- Keeps room light from shining down through a circuit board into a reflective line sensor mounted underneath.
- Datum: the sensor's centre on the board's top face.
- Holes to shade: two of 2.5 mm at x = ±1.9, and four leg holes of 1 mm at (±1.27, ±2.75). Another 1 mm hole, at (2.45, 4.65), is closed by the sensor's locating peg. Pegs and legs end flush with or below the top.
- Free area: the board's edges lie at y = ±8. A chip's legs start 18 mm to one side, and a standoff about 12 mm to the other. On the chip's side a pin header also stands along the edge at y = 8; it starts 9.6 mm from the datum and reaches in to y = 5.2.
- Light: up to about 500 lux of daylight. No mechanical load.
- Fitted by hand; it must stay on for the life of a classroom robot.
- Quantity: 2,000 a year.

The holes span 6.3 x 6.5 mm, so the mask must be opaque and at least that large. A rectangle of 14.5 x 7 mm covers them when centred, with 0.25 mm to spare at the leg holes; it has to be placed with care in that direction.

The greater length gives fingers something to hold and about 100 mm² to stick down.

Black self-adhesive EPDM, 0.5 mm thick, blocks the light and follows small bumps of solder. It is cut from strip on a steel-rule die. Corners of 0.5 mm radius are less ready to peel than sharp ones.

CAD program (FreeCAD, mm):

```python
"""Light mask."""

import FreeCAD as App
import Part
from FreeCAD import Vector

MASK = (14.5, 7)
MASK_R = 0.5
MASK_T = 0.5

mask = Part.makeBox(MASK[0], MASK[1], MASK_T, Vector(-MASK[0] / 2, -MASK[1] / 2, 0))
corners = [e for e in mask.Edges if abs(e.CenterOfMass.z - MASK_T / 2) < 1e-6]
mask = mask.makeFillet(MASK_R, corners)

result = mask
Part.show(result)
```
